A measuring machine's bridge floats on air along a granite rail. Two of these bearings carry it from above.

- Guide: lapped granite, 130 mm wide. Bellows sliders run from 52 mm off its middle outward.
- Height: the saddle's underside lies 23 mm above the guide.
- Load: about 1 kN steady and 1.5 kN at peak, through a hardened seat 16.1 mm across and 5 mm thick in the middle of the back. The bearing tilts on it.
- Air: 0.45 MPa through an M5 fitting with a 7 mm gasket, from the side, then through a bought jet, 3 mm across and 2 mm long, with a 0.2 mm hole.
- Film: 5 to 10 µm.
- 240 a year.

Room beside the bellows sliders allows 104 mm; I take 90. Its 6362 mm² carry 1.5 kN at a mean 0.24 MPa, about half the supply. It is 18 mm thick, so 5 mm stay free under the saddle.

The seat drops into a pocket 16.2 mm wide and 5 deep, central on the back. Air enters 5 mm above the face and runs along a 4.2 mm drilling to the jet, pressed in from the face and sunk 0.3 mm. From there a cross and a ring of V-grooves, 0.15 mm deep, spread it; the ring lies at 54 mm diameter. A gasket can't seal on a round rim, so a flat 0.7 mm deep gives it nearly 16 mm of width.

I turn the disc from aluminium, mill the flat and drill the ways. The face is hard anodised, then lapped to Ra 0.2, so that it survives touching the stone when air fails.

The model, in FreeCAD:

```python
"""Air pad 90. The air goes from the port through the orifice, and a cross and a ring of V-grooves spread it under the face."""

import FreeCAD as App
import Part
from FreeCAD import Vector

PAD_T = {90: 18, 80: 18, 60: 18, 30: 14}
PAD_POCKET_D = 16.2
PAD_POCKET = 5
PORT_Z = 5
PORT_DEPTH = 6
PORT_FLAT = 0.7  # depth of the flat on a pad's rim, on which the M5 fitting's gasket seals
JET_FIT = 2.98
FEED_RING = 0.6
FEED_GROOVE = 0.15
PITCH = {3: 0.5, 4: 0.7, 5: 0.8, 6: 1, 8: 1.25, 10: 1.5, 16: 2, 20: 2.5}
X = Vector(1, 0, 0)
Y = Vector(0, 1, 0)
Z = Vector(0, 0, 1)


def sketch(*points):
    """A flat face with these corners."""
    return Part.Face(Part.makePolygon([*points, points[0]]))


def turn(*corners):
    """Revolves a profile of (radius, z) about z."""
    return sketch(*[Vector(x, 0, z) for x, z in corners]).revolve(Vector(0, 0, 0), Z, 360)


d = 90

t, r, pocket, ring, v = PAD_T[d], d / 2, PAD_POCKET_D / 2, FEED_RING * d / 2, FEED_GROOVE
pad = turn((0, 0), (r - 0.5, 0), (r, 0.5), (r, t - 2), (r - 2, t), (pocket + 0.5, t), (pocket, t - 0.5), (pocket, t - PAD_POCKET), (0, t - PAD_POCKET))
pad = pad.cut(Part.makeBox(PORT_FLAT + 1, d, t, Vector(r - PORT_FLAT, -r, 0)))

port = Vector(r - PORT_FLAT, 0, PORT_Z)
pad = pad.cut(Part.makeCylinder(5 / 2, PORT_DEPTH, port, X * -1))  # M5 port
pad = pad.cut(Part.makeCylinder((5 - PITCH[5]) / 2, r + 2 - PORT_DEPTH, port - X * PORT_DEPTH, X * -1))
pad = pad.cut(Part.makeCylinder(JET_FIT / 2, PORT_Z))

pad = pad.cut(turn((ring - 2 * v, -v), (ring + 2 * v, -v), (ring, v)))
reach = ring - v / 3
for across, along in ((X, Y), (Y, X)):
    start = along * -reach
    groove = sketch(start - across * (2 * v) - Z * v, start + across * (2 * v) - Z * v, start + Z * v)
    pad = pad.cut(groove.extrude(along * (2 * reach)))

result = pad.removeSplitter()
Part.show(result)
```
